Job: link a sprung wheel carrier to the end of an anti-roll bar, so that both wheels of a robot rise together.

Take distances rearward from the wheel's axle and heights from the floor, at rest. The carrier offers a flat upright face with two M5 threads, both 20 back, 100 and 120 high. It moves 12 up and 18 down. The bar is a 10 mm plated steel rod that swings about a pivot 104 back and 52 high. Its end lies across the robot, 50 back and 77 high, straight for its last 22 mm, and stops 0.5 short of the carrier's face. As the carrier moves, the rod's end shifts between 45 and 57 back.

The rod pushes up or down with at most 250 N. There is no lubrication, and floor dust gets in. The floor plate's top is 32 high. Two per robot, 400 a year.

The rod has to be driven up and down but left free fore and aft, so the part is a plate with a horizontal slot, open to the rear. Acetal runs dry on the plated rod. The outline is milled from 12 mm plate and the two 5.5 mm screw holes are drilled. A laser would leave the slot's running faces tapered at this thickness, and the rod would bind or bear on one edge.

The slot is 10.3 high, 0.3 over the rod. Its closed end is centred 43 back, 2 mm beyond the rod's foremost place, and the mouth at 64 still covers the whole rod at 57.

The lower lip is the weak one, 9.85 thick. With the rod at its rearmost, 250 N x 14.4 mm on 12 x 9.85 mm gives 19 MPa, about a third of what acetal bears. Above the slot the plate widens toward the screws.

The lowest edge is 62 high, so at full droop it is still 12 clear of the floor plate. The plate is flat with plain holes, and fits either side.

The model, in OpenSCAD:

```openscad
// Bar fork.

$fn = 96;

CLEAR_5 = 5.5;
BAR_D = 10;
BAR_END = [50, 77];
BAR_PLAY = 0.3;
SLIDE_T = 12;
FORK_OUTLINE = [[12, 92], [32, 62], [64, 62], [64, 92], [28, 128], [12, 128]];
FORK_ROOT = 43;
FORK_SCREWS = [[20, 100], [20, 120]];

eps = 0.01;


// Through holes along z, to cut from a plate of thickness t that lies on z = 0.
module holes(points, d, t) {
    for (p = points)
        translate([p.x, p.y, -eps])
            cylinder(d = d, h = t + 2 * eps);
}

module fork_outline() {
    difference() {
        offset(r = 3) offset(delta = -3)
            polygon(FORK_OUTLINE);
        hull()
            for (x = [0, 4 * BAR_D])
                translate([FORK_ROOT + x, BAR_END.y])
                    circle(d = BAR_D + BAR_PLAY);
    }
}

// Lies flat: x runs to the rear, y is the height above the floor. The bar's end slides in its slot.
module bar_fork() {
    difference() {
        linear_extrude(SLIDE_T)
            fork_outline();
        holes(FORK_SCREWS, CLEAR_5, SLIDE_T);
    }
}

bar_fork();
```
